The top of a robot's right shoulder needs a muscle-like cover that rides with the shoulder as it shrugs up to 20° towards the neck. From the shrug axis (x to the robot's left, y back, z up), it mounts on a wall whose top at z = 28 has M3 threads, 6 mm deep, at x = -83.25, y = ±11; two cheeks at y = ±37 to ±43 rise to z = 46, and a 72 mm vane unit lies along x between them. The neck's centre is at x = 38 when the shoulder is down, and its collar then reaches out to x = -27 at z = 96; the head faces forward in a full shrug, and five covers are made a year.

At full shrug the collar comes, as seen from the shoulder, to about x = -58, z = 81. That is where a natural muscle shape would be. So the shell is drawn as a full muscle and then cut by the neck's outline, turned by the same 20°, with about 3 mm to spare at the collar's widest point.

The wall is 2.5 mm, and what remains reaches about 80 mm above the axis. Its lower edge runs at z = 48 to 52 over most of its length, a few millimetres above the cheeks and 12 mm or more above the vane unit. Both fixings are near the outer end, because the wall is the only place with threads, and the light shell overhangs from there.

Two 9.5 mm posts come down to the wall, with 3 mm floors for M3 x 8 button screws put in from above. Such a cut shape suits powder printing in PA12, and it is painted.

The part in build123d (millimetres):

```python
"""Right trapezius plate."""

import math
from collections import namedtuple
from functools import cache
from build123d import *

POST_X = 38
X, Y, Z = Vector(1, 0, 0), Vector(0, 1, 0), Vector(0, 0, 1)
WALL = 2.5  # printed plates
CLEAR = {2: 2.4, 2.5: 2.9, 3: 3.4, 4: 4.5, 5: 5.5, 6: 6.6, 8: 9, 10: 11}


def at(point, way=Z, across=None):
    """A place on a face: its z looks out of the material along way, its x along across."""
    way = Vector(way).normalized()
    across = across or (Y if abs(way.X) > 0.9 else X)
    return Plane(point, x_dir=across - way * across.dot(way), z_dir=way).location


def mirrored(half):
    """An outline that is symmetric about its second axis, from its right half."""
    return [*half, *[(-p[0], *p[1:]) for p in reversed(half) if p[0]]]


def outline(points, radius=0):
    """A face through corners (u, v) or (u, v, radius)."""
    corners, edges, ends = [Vector(p[0], p[1]) for p in points], [], []
    for k, corner in enumerate(corners):
        r = points[k][2] if len(points[k]) > 2 else radius
        back, on = (corners[k - 1] - corner).normalized(), (corners[(k + 1) % len(corners)] - corner).normalized()
        half = math.acos(max(-1, min(1, back.dot(on)))) / 2
        run = r / math.tan(half)
        ends.append((corner + back * run, corner + on * run))
        if run > 1e-6:
            edges.append(Edge.make_three_point_arc(ends[k][0], corner + (back + on).normalized() * (r / math.sin(half) - r), ends[k][1]))
    edges += [Edge.make_line(a[1], b[0]) for a, b in zip(ends, ends[1:] + ends[:1]) if (a[1] - b[0]).length > 1e-6]
    return Face(Wire(edges))


def prism(axis, points, start, end, radius=0):
    """An outline drawn along an axis. Its corners are (y, z) along X, (x, z) along Y and (x, y) along Z."""
    plane = Plane.YZ if axis == X else Plane.XZ if axis == Y else Plane.XY
    return Solid.extrude((plane * outline(points, radius)).translate(axis * start), axis * (end - start))


def turned(points, place=Location()):
    """A profile of (radius, z) turned about the z of a place."""
    return place * Solid.revolve(Plane.XZ * outline(points), 360, Axis.Z)


def rod(place, d, start, end):
    """A cylinder along the z of a place."""
    return place * Pos(0, 0, min(start, end)) * Solid.make_cylinder(d / 2, abs(end - start))


def cut(*shapes):
    add(shapes, mode=Mode.SUBTRACT)


def keep(shape):
    add(shape, mode=Mode.INTERSECT)


def between(rows, z):
    """The row at z, on curves that pass through the given rows and never overshoot them."""
    k = max(0, min(len(rows) - 2, sum(row[0] <= z for row in rows) - 1))
    step = rows[k + 1][0] - rows[k][0]
    t = (z - rows[k][0]) / step

    def slope(j, i):
        rates = [(rows[m + 1][i] - rows[m][i]) / (rows[m + 1][0] - rows[m][0]) for m in (j - 1, j) if 0 <= m < len(rows) - 1]
        p, q = rates[0], rates[-1]
        return 2 * p * q / (p + q) if p * q > 0 else 0

    return [(1 + 2 * t) * (1 - t) ** 2 * rows[k][i] + t * (1 - t) ** 2 * step * slope(k, i) + t * t * (3 - 2 * t) * rows[k + 1][i] + t * t * (t - 1) * step * slope(k + 1, i)
            for i in range(1, len(rows[0]))]


def limits(rows, z, inset):
    """The row at z, drawn in all round."""
    *sides, n = between(rows, z)
    below, above = between(rows, z - 0.5), between(rows, z + 0.5)
    return *[v + way * inset * min(math.hypot(1, b - a), 3) for v, way, a, b in zip(sides, (1, -1, 1, -1), below, above)], n


def section(rows, z, inset=0, relief=None, count=20, crowd=0):
    """The outline at z through rows (z, x0, x1, y0, y1, n); n is 2 for an ellipse and 4 for a full section."""
    x0, x1, y0, y1, n = limits(rows, z, inset)
    points = []
    for k in range(count):
        t = 2 * math.pi * k / count
        t += crowd * math.sin(t)
        u, v = math.sin(t), math.cos(t)
        r = (abs(u) ** n + abs(v) ** n) ** (-1 / n)
        x, y = (x0 + x1) / 2 + (x1 - x0) / 2 * r * u, (y0 + y1) / 2 + (y1 - y0) / 2 * r * v
        points.append(Vector(x, relief(x, y, z) if relief and v < 0 else y, z))
    return Wire([Edge.make_spline(points, periodic=True, parameters=list(range(count + 1)))])


@cache
def body(rows, inset=0, relief=None, count=20, steps=12):
    """A smooth solid through rows. With an inset it is the room inside, which runs out at both ends."""
    low, high = rows[0][0] - 0.2 * inset, rows[-1][0] + 0.2 * inset
    return Solid.make_loft([section(rows, low + (high - low) * k / steps, inset, relief, count) for k in range(steps + 1)])


POST_D, POST_BORE, POST_FLOOR, POST_REACH = 9.5, 6.4, 3, 130


def plate(outer, room, trim, posts=(), windows=(), webs=(), post_d=POST_D):
    """A printed plate: the wall between two bodies inside a trim, on hollow posts for M3 button screws. Webs stand in the room behind it."""
    r, bore = CLEAR[3] / 2, POST_BORE / 2
    with BuildPart() as shell:
        add(outer)
        keep(trim)
        cut(room.cut(*[rod(post, post_d, 0, POST_REACH) for post in posts], *webs) if posts or webs else room)
        for opening in (*windows, *[turned([(0, -1), (r, -1), (r, POST_FLOOR), (bore, POST_FLOOR), (bore, POST_REACH), (0, POST_REACH)], post) for post in posts]):
            cut(opening)
    return shell.part


VANE_PILOT = 2
Journal = namedtuple("Journal", "bore outside width stack shoulder lip")
JOURNALS = {
    "Twist": Journal(17, 26, 5, 15, 19.6, 23),  # two 6803 with spacers between them
    "Swing": Journal(25, 41, 8, 8, 29, 37),  # a crossed roller ring
}
LIP = 1.5


def wall_depth(kind):
    return LIP + JOURNALS[kind].stack + VANE_PILOT


WALL_X = 77.5
WALL_T = wall_depth("Swing")
WALL_Z = 28
SHRUG = (-5, 20)
TRAPEZIUS_POSTS = [at((WALL_X + WALL_T / 2, y, WALL_Z)) for y in (-11, 11)]
TRAPEZIUS = ((24, -26, 26, -78, -30, 2.4), (40, -34, 34, -83, -24, 2.4), (62, -40, 40, -80, -24, 2.4), (82, -36, 36, -71, -26, 2.4), (94, -26, 26, -58, -32, 2.4))  # along x


@cache
def make_left_trapezius_plate():
    lying = Plane((0, 0, 0), x_dir=-Y, z_dir=X).location
    trim = prism(Y, [(28, 62), (34, 52), (92, 48), (92, 95), (28, 95)], -50, 50).fuse(*[rod(post, POST_D + 0.2, 0, 30) for post in TRAPEZIUS_POSTS])
    neck = Rot(0, SHRUG[1], 0) * Pos(-POST_X, 0, 0)  # where throat and collar stand at full shrug
    room = [neck * prism(Z, mirrored([(28, -60), (48, -16, 20), (68, -14, 6), (68, 24, 30), (46, 60)]), 50, 130)]
    return plate(lying * body(TRAPEZIUS), lying * body(TRAPEZIUS, WALL), trim, TRAPEZIUS_POSTS, room)


part = make_left_trapezius_plate()

result = mirror(part, Plane.YZ)
```
